A robot joint's motor shaft carries a safety brake wheel that must slip when it is caught. One sleeve positions the wheel and its spring and passes on the shaft nut's clamping force. Measure from the brake hub's end face.

- Shaft: 15 mm diameter, up to 3,060 rpm.
- Far end: a ball bearing's inner ring, 16.8 mm outside, its face at 8.6 mm.
- Brake wheel: bore 16.3 mm, 0.91 mm thick, lying on the hub's face. It turns on this sleeve when it slips.
- Disc spring on the wheel: bore 16.2 mm. It gives the required 120 N at a height of 0.53 mm.
- Fixed parts around the sleeve: an 18 mm bore from 1.6 to 3.5 mm, then a 17.2 mm bore.
- Dry running. 1,500 a year.

Spring force sets the brake's slip torque, so the distance from end face to spring shoulder matters most. It is 0.91 + 0.53 = 1.44 mm, and both faces are held to 0.02 mm.

The sleeve is turned from aluminium 7075-T6 and hard anodised, because the steel wheel slips on it. A 16.1 mm nose centres both wheel and spring with 0.1 to 0.2 mm of play; its wall is 0.54 mm. Behind it a 17.4 mm collar, 1 mm thick, loads the spring's inner edge and clears the 18 mm bore by 0.3 mm all round.

The rest is 16.6 mm in diameter. That clears the 17.2 mm bore by 0.3 mm and bears only on the bearing's inner ring. A small chamfer in the bore helps it onto the shaft.

CAD program (FreeCAD, mm):

```python
"""Shaft spacer. Its nose centres the brake wheel, and its collar loads the disc spring."""

import FreeCAD as App
import Part
from FreeCAD import Vector

EDGE = 0.15
Z_TEETH = 30.9
Z_DIAPHRAGM = 43.7
WAVE_BEARING_W = 3.5
Z_CAM = Z_TEETH + 0.1
CAM_W = WAVE_BEARING_W + 0.05
Z_CAM_TOP = Z_CAM + CAM_W
SLINGER_T = 0.3
Z_FLOOR, FLOOR_T = Z_DIAPHRAGM + 0.5, 1
Z_UPPER_BEARING = Z_FLOOR + FLOOR_T
SHAFT_D = 15
SHOULDER_D = 16.6
WHEEL_T = 0.91
CLUTCH_T = 0.5
DISC_BORE = 16.2
DISC_H = 0.53
Z_BRAKE_HUB = Z_CAM_TOP + SLINGER_T
CUP_FLOOR = 0.7
Z_CUP = Z_BRAKE_HUB + 0.25
Z_WHEEL = Z_CUP + CUP_FLOOR + 0.3 + CLUTCH_T
Z_DISC = Z_WHEEL + WHEEL_T


def corner(d, z, c=0):
    """A corner of a turned outline: diameter, level, and its chamfer."""
    return Vector(d / 2, 0, z), c


def half_section(corners, base=0):
    """The face of a turned outline, with the level `base` as the piece's z = 0."""
    corners = [corner(d, z - base, *c) for d, z, *c in corners]
    points = []
    for i, (p, c) in enumerate(corners):
        if c:
            before = corners[i - 1][0]
            after = corners[(i + 1) % len(corners)][0]
            points.append(p + (before - p).normalize() * c)
            points.append(p + (after - p).normalize() * c)
        else:
            points.append(p)
    return Part.Face(Part.makePolygon(points + points[:1]))


SPACER_NOSE_D, SPACER_COLLAR_D, Z_SPACER_COLLAR = DISC_BORE - 0.1, 17.4, Z_DISC + DISC_H
SPACER = [(SHAFT_D + 0.03, Z_WHEEL), (SPACER_NOSE_D, Z_WHEEL, 0.1), (SPACER_NOSE_D, Z_SPACER_COLLAR), (SPACER_COLLAR_D, Z_SPACER_COLLAR),
          (SPACER_COLLAR_D, Z_SPACER_COLLAR + 1), (SHOULDER_D, Z_SPACER_COLLAR + 1), (SHOULDER_D, Z_UPPER_BEARING), (SHAFT_D + 0.03, Z_UPPER_BEARING, EDGE)]

spacer = half_section(SPACER, Z_WHEEL).revolve(Vector(0, 0, 0), Vector(0, 0, 1), 360)

result = spacer
Part.show(result)
```
